Four encoder batteries and their small circuit board live in the foot of a robot, behind its front panel. They need a carrier that comes out forwards together with the panel. Yearly need: 200.

Datum: back face of the panel, on its centre line, at the height of its two screw holes.
- The panel takes M4 screws from outside at x ±19.
- The window behind the panel is 90 mm wide, and its sill lies 10 mm below the datum.
- A motor ends 39 mm above the datum, and cable plugs begin 137 mm behind the panel.
- Cell holder: 64 x 58 mm, 16.3 mm high with cells, two M3 screws 71 mm apart, put in from above.
- Board: 68 x 38 mm, four M3 screws on 59 x 29 mm, with 6 mm of air or more beneath.
- Load about 0.15 kg, in a base that the arm's starts and stops shake. Dry indoor air.

An angle with a single bend does the whole job: a short flange on the panel and a flat shelf behind it. I cut it from 2 mm DC01 sheet by laser and bend it, so it needs no tool of its own.

The shelf is 81 mm wide, which leaves 4.5 mm on each side in the window. It is 114 mm deep, room for the holder and the board one behind the other. Side by side they would be 132 mm wide and would not come out.

The flange is 19 mm high, with its lower edge 7 mm below the screws, so it clears the sill by 3 mm. The shelf's top lies 12 mm above the screws. The cells then end at 28.3 mm, and the motor is 10.7 mm higher.

All holes are sized for pressed-in nuts and standoffs, so no screw needs a tool behind it. The holder's two nuts set the shelf's width: M3 press-in nuts ask for 4.8 mm from the hole's centre to the edge, or the edge bulges and the nut holds less. A shelf 80 mm wide would leave them 4.5 mm; 81 mm gives 5 mm.

The model, in CadQuery:

```python
"""Battery tray. The brief's datum lies at (0, -58, 30); y runs back from the panel, and z runs up."""

import cadquery as cq

CLINCH_HOLE = {3: 4.2, 4: 5.4, 5: 6.4}


def grid(xs, ys):
    return [(x, y) for x in xs for y in ys]


def both(size):
    return -size, size


def shifted(points, x, y=0):
    return [(px + x, py + y) for px, py in points]


BODY_FRONT = -58
TRAY_SCREWS = grid(both(19), (30,))
TRAY_W, TRAY_T, TRAY_R, TRAY_BOTTOM, TRAY_TOP, TRAY_END = 81, 2, 2, 23, 42, 56  # W: the holder's nuts need 4.8 from centre to edge
HOLDER_Y = -19
HOLDER_HOLES = grid(both(35.5), (0,))
SPACER_D = 4.2
BATTERY_BOARD_Y = 35
BATTERY_BOARD_HOLES = grid(both(29.5), both(14.5))

TRAY_M3 = shifted(HOLDER_HOLES, 0, HOLDER_Y)
TRAY_SPACERS = shifted(BATTERY_BOARD_HOLES, 0, BATTERY_BOARD_Y)

bend = TRAY_R + TRAY_T  # outer radius
tray = (
    cq.Workplane("YZ")
    .moveTo(BODY_FRONT, TRAY_BOTTOM)
    .lineTo(BODY_FRONT, TRAY_TOP - bend)
    .tangentArcPoint((BODY_FRONT + bend, TRAY_TOP), relative=False)
    .lineTo(TRAY_END, TRAY_TOP)
    .lineTo(TRAY_END, TRAY_TOP - TRAY_T)
    .lineTo(BODY_FRONT + bend, TRAY_TOP - TRAY_T)
    .tangentArcPoint((BODY_FRONT + TRAY_T, TRAY_TOP - bend), relative=False)
    .lineTo(BODY_FRONT + TRAY_T, TRAY_BOTTOM)
    .close()
    .extrude(TRAY_W / 2, both=True)
)

front = cq.Workplane("XZ", origin=(0, BODY_FRONT, 0))
top = cq.Workplane("XY", origin=(0, 0, TRAY_TOP))
tray = tray.copyWorkplane(front).pushPoints(TRAY_SCREWS).hole(CLINCH_HOLE[4], TRAY_T)
tray = tray.copyWorkplane(top).pushPoints(TRAY_M3).hole(CLINCH_HOLE[3], TRAY_T)
tray = tray.copyWorkplane(top).pushPoints(TRAY_SPACERS).hole(SPACER_D, TRAY_T)

result = tray
```
